- Keeps winding wires and solder joints from touching the metal floor of a motor's end cap. Each motor has two caps, front and rear.
- Floor: a flat ring round the motor axis, from Ø38.6 to an octagon 50.2 mm across flats. R1 fillets rise on both sides of it.
- Nearest part above the floor: plastic posts at 0.5 mm in the front cap, stud heads at 0.8 mm in the rear one.
- It must stay in place while the cap is turned over during assembly.
- 48 V, up to 120 °C, no movement.
- 40,000 a year.

With only 0.5 mm over the floor in the tighter cap, the insulation has to be a film. Polyester 0.25 mm thick takes half of that room, and is ample for 48 V. It is bought with an adhesive back, so it stays put when the cap is turned over, and is cut on a steel-rule die.

The outline is an octagon 50 mm across flats with R2 corners and a Ø39 hole. It lies on the flat part of the floor with 0.1 mm to spare outside and 0.2 mm inside. A larger piece would ride up the fillets and lift toward the windings. Both floors have nearly the same flat ring, so one shape and one die serve both caps.

CAD program (OpenSCAD, mm):

```openscad
// Insulating film.

$fn = 192;

POLES = 8;
POLE_ANGLE = 360 / POLES;
ROOM_R = 2;
FILM_THICKNESS = 0.25;
FILM_FLATS = 50;
FILM_BORE = 39;

eps = 0.01;

module octagon(flats, corner_r) {
    offset(r = corner_r)
        offset(delta = -corner_r)
            rotate(POLE_ANGLE / 2)
                circle(r = flats / 2 / cos(POLE_ANGLE / 2), $fn = POLES);
}

module film() {
    difference() {
        linear_extrude(height = FILM_THICKNESS)
            octagon(FILM_FLATS, ROOM_R);
        translate([0, 0, -eps])
            cylinder(d = FILM_BORE, h = FILM_THICKNESS + 2 * eps);
    }
}

film();
```
